We need the large gear that turns the input of a robot's slewing reducer. Take Z upward from the top face of the reducer's input sleeve. That sleeve has a flange 190 mm across with six M8 threads on a 160 circle. The motor pinion has 20 hardened teeth of module 3, its axis is 174 mm away, and its teeth span Z −5 to 27. A fixed cable pipe, 90 across, passes up the middle. The gear's upper end is steadied by a 61822 bearing (110 × 140 × 16), held in the housing from Z 36 to 52; a seal starts at Z 55. The housing is 310 across round the teeth. Peak torque is 223 N m, at up to 640 rpm, in grease. 3,000 a year.

The pinion and centre distance fix 96 teeth: 2 × 174/3 − 20. The tip circle is then 294 mm, which leaves 8 mm to the housing. Peak tooth force is 223/0.144 = 1,550 N. Over a 28 mm face that bends the teeth with only about 45 MPa, so wear against a hardened pinion decides the material: 16MnCr5, forged, turned, hobbed, case-hardened and ground.

The teeth run from Z −3 to 25, inside the pinion's width at both ends. The 3 mm below the face forms a 190 mm recess that centres the gear on the sleeve's flange. Six counterbores, 9 deep, sink the M8 heads.

A hub rises to a shoulder 118 across at Z 36, then a ground seat for the bearing up to Z 52. The 96 mm bore clears the pipe by 3 mm all round.

The model, in build123d:

```python
"""Centre gear."""

import math
from collections import namedtuple
from build123d import *

Bolts = namedtuple("Bolts", "plane points m length grip washer", defaults=[0])  # the face under the heads, places on it, thread, length, thickness clamped, the washer's share of that
Bearing = namedtuple("Bearing", "code bore outer width")


def up(z, x=0, y=0):
    return Plane((x, y, z), (1, 0, 0), (0, 0, 1))


def polar(radius, angle):
    return radius * math.cos(math.radians(angle)), radius * math.sin(math.radians(angle))


def ring(circle, count, start=0):
    return [polar(circle / 2, start + 360 * k / count) for k in range(count)]


CLEARANCE = {3: 3.4, 4: 4.5, 5: 5.5, 6: 6.6, 8: 9, 10: 11, 12: 13.5, 16: 17.5, 20: 24}
COUNTERBORE = {4: 8, 5: 10, 6: 11, 8: 15, 10: 18, 12: 20, 16: 26}
WASHERS = {5: (5.7, 9, 1), 10: (10.5, 20, 2), 12: (13, 24, 3)}  # bore, outside, thickness; the first seals, the others are hardened, under heads that bear on aluminium or insulation
PRESS = 0.012
J1_MODULE = 3
J1_WHEEL = 96
SLEEVE_FLANGE, SLEEVE_BORE, SLEEVE_TOP = 190, 96, 322
CENTRE_GEAR = (-3, 25)  # its teeth, from the sleeve's face
CENTRE_BOLTS = Bolts(up(16), ring(160, 6), 8, 30, 16)
CENTRE_BEARING, CENTRE_BEARING_AT = Bearing("61822", 110, 140, 16), 358
BACKLASH = 0.08


def belt(circles):
    """The outline that runs anticlockwise round circles (x, y, radius); a negative radius is a hollow."""
    normals = [math.atan2(b[1] - a[1], b[0] - a[0]) - math.acos((a[2] - b[2]) / math.dist(a[:2], b[:2])) for a, b in zip(circles, circles[1:] + circles[:1])]
    at = lambda c, angle: (c[0] + c[2] * math.cos(angle), c[1] + c[2] * math.sin(angle))
    edges = []
    for k, circle in enumerate(circles):
        come, go = normals[k - 1], normals[k]
        if circle[2]:
            turn = (go - come) % math.tau - (math.tau if circle[2] < 0 else 0)
            edges.append(Edge.make_three_point_arc(at(circle, come), at(circle, come + turn / 2), at(circle, go)))
        edges.append(Edge.make_line(at(circle, go), at(circles[(k + 1) % len(circles)], go)))
    return Face(Wire(edges))


def outline(points):
    """A polygon; a third number rounds that corner."""
    if sum(a[0] * b[1] - a[1] * b[0] for a, b in zip(points, points[1:] + points[:1])) < 0:
        points = points[::-1]
    circles = []
    for k, point in enumerate(points):
        here, radius = Vector(point[:2]), point[2] if len(point) > 2 else 0
        come, go = (here - Vector(points[k - 1][:2])).normalized(), (Vector(points[(k + 1) % len(points)][:2]) - here).normalized()
        if radius:
            here += (go - come).normalized() * radius / math.cos(math.radians(come.get_angle(go)) / 2)
        circles.append((here.X, here.Y, math.copysign(radius, come.cross(go).Z)))
    return belt(circles)


def spun(plane, profile, mode=Mode.ADD):
    """A profile (radius, height) revolved about the plane's normal."""
    revolve(plane.location * (Plane.XZ * outline(profile)), Axis(plane.origin, plane.z_dir), mode=mode)


FEATURES = []


def note(kind, label, **sizes):
    FEATURES.append(dict(kind=kind, label=label, **sizes))


def holes(plane, points, profile):
    tool = Solid.revolve(Plane.XZ * outline([(0, profile[0][1]), *profile, (0, profile[-1][1])]), 360, Axis.Z)
    add([plane.location * Pos(*point) * tool for point in points], mode=Mode.SUBTRACT)


def drilled(label, plane, points, diameter, depth, above=0, ream=False):
    note("drill", label, plane=plane, points=points, d=diameter, depth=depth, above=above, ream=ream)
    holes(plane, points, [(diameter / 2, -depth), (diameter / 2, above)])


def sunk(label, plane, points, diameter, above):
    """Counterbores or spot faces whose floor is the plane."""
    note("sink", label, plane=plane, points=points, d=diameter, above=above)
    holes(plane, points, [(diameter / 2, 0), (diameter / 2, above)])


def cleared(label, bolts, sink=0, beyond=1):
    seat = bolts.plane.offset(-bolts.washer)
    if sink:
        sunk(label, seat, bolts.points, WASHERS[bolts.m][1] + 2 if bolts.washer else COUNTERBORE[bolts.m], sink)
    drilled(label, seat, bolts.points, CLEARANCE[bolts.m], bolts.grip - bolts.washer + beyond)


def turned(profile, edge=0.5, drill=0):
    """A piece turned about z; its square outside corners are chamfered, but for those of a hole that is left as drilled."""
    points = []
    for k, point in enumerate(profile):
        here = Vector(point[:2])
        come, go = here - Vector(profile[k - 1][:2]), Vector(profile[(k + 1) % len(profile)][:2]) - here
        size = point[2] if len(point) > 2 else edge
        if here.X > drill / 2 and size and come.cross(go).Z > 0 and abs(come.dot(go)) < 1e-9 and min(come.length, go.length) > 1.5 * size:
            points += [tuple(here - come.normalized() * size)[:2], tuple(here + go.normalized() * size)[:2]]
        else:
            points.append(point[:2])
    note("turn", "profile", profile=points, drill=drill)
    spun(Plane.XY, points)


def steps(start, *lands):
    """Points of a stepped profile from z = start: each land is (diameter, the z at which it ends)."""
    ends = [start, *(z for _, z in lands)]
    return [(d / 2, z) for (d, _), a, b in zip(lands, ends, ends[1:]) for z in (a, b)]


def gap_flank(module, teeth, backlash, pressure=20, steps=2):
    """Points (radius, angle from the gap's middle) up one flank of an involute gap, from the root to just over the tip."""
    pitch, pressure = module * teeth / 2, math.radians(pressure)
    base, root, over = pitch * math.cos(pressure), pitch - 1.25 * module, pitch + 1.15 * module
    involute = lambda r: math.tan(a := math.acos(min(base / r, 1))) - a
    half = lambda r: math.degrees((math.pi * module + 2 * backlash) / (4 * pitch) - involute(pitch) + involute(r))
    foot = max(base, root)
    return [(r, half(r)) for r in ([root] if root < base else []) + [foot + (over - foot) * k / steps for k in range(steps + 1)]]


def gap_shape(module, teeth, backlash):
    flank = gap_flank(module, teeth, backlash)
    sides = [[polar(r, way * a) for r, a in flank] for way in (1, -1)]
    edges = [Edge.make_line(sides[0][k], sides[1][k]) for k in (0, -1)] + [Edge.make_three_point_arc(*side[-3:]) for side in sides]
    return Face(Wire(edges + [Edge.make_line(*side[:2]) for side in sides if len(side) > 3]))


def hobbed(module, teeth, low, high):
    note("hob", "teeth", module=module, teeth=teeth, low=low, high=high)
    gap = Solid.extrude(up(low) * gap_shape(module, teeth, BACKLASH), (0, 0, high - low))
    add([Rot(0, 0, (k + 0.5) * 360 / teeth) * gap for k in range(teeth)], mode=Mode.SUBTRACT)


def tip_circle(module, teeth):
    return module * (teeth + 2)


seat = CENTRE_BEARING_AT - SLEEVE_TOP
top = seat + CENTRE_BEARING.width
with BuildPart() as gear:
    turned(steps(CENTRE_GEAR[0], (tip_circle(J1_MODULE, J1_WHEEL), CENTRE_GEAR[1]), (CENTRE_BEARING.bore + 8, seat), (CENTRE_BEARING.bore + PRESS, top))
           + steps(top, (SLEEVE_BORE, 0), (SLEEVE_FLANGE, CENTRE_GEAR[0])))
    cleared("sleeve screws", CENTRE_BOLTS, CENTRE_GEAR[1] - CENTRE_BOLTS.grip)
    hobbed(J1_MODULE, J1_WHEEL, *CENTRE_GEAR)

result = gear.part
```
